Design the ground runner of a drone's landing gear: one each side, 400 a year. Datum: the middle of its length.

- Two legs meet it at ±115 mm. Each is held by a split moulded tee, 46 mm long, bored for a 25 mm tube. From both sides a 5 mm peg reaches 3 mm in, across the runner and roughly level, so that it can neither slide nor turn.
- A rubber foot is pushed over each end: 70 mm long, 24 mm bore, 42 mm outside. Only the feet touch the ground.
- For steadiness, the feet's middles must lie at least 220 mm from the datum.
- In a hard landing each foot pushes up with 1.75 kN, and the runner must not stay bent.
- The ends take stock push-in plugs.
- Outdoors, wet grass and grit.

The feet set the length. A 564 mm tube puts their middles at 247 mm and lets them sit flush with its ends.

Each foot then overhangs its leg by 132 mm, so a landing makes 1.75 kN x 132 mm = 231 N m at the tee's middle. The tees fix the outside at 25 mm, which leaves only the wall to choose. With 2 mm the section modulus is 770 mm³ and the stress 300 MPa. 7075-T6 carries that and springs back; 6061 would be past its yield.

The tube is sawn and cross-drilled 5.2 mm at ±115 mm for the pegs. These holes lie roughly level, near the neutral axis of the bending, where they cost little strength. The pegs reach right through the 2 mm wall.

The ends stay plain, for the rubber feet and the plugs.

CAD program (CadQuery, mm):

```python
"""Skid."""

import cadquery as cq

LEG_X = 115
LEG_D = 25
SKID_WALL = 2
SKID_L = 564
PEG_HOLE = 5.2


skid = (
    cq.Workplane("YZ")
    .workplane(offset=-SKID_L / 2)
    .circle(LEG_D / 2)
    .circle(LEG_D / 2 - SKID_WALL)
    .extrude(SKID_L)
)
peg_holes = (
    cq.Workplane("XZ", origin=(0, LEG_D, 0))
    .pushPoints([(s * LEG_X, 0) for s in (1, -1)])
    .circle(PEG_HOLE / 2)
    .extrude(2 * LEG_D)
)

result = skid.cut(peg_holes)
```
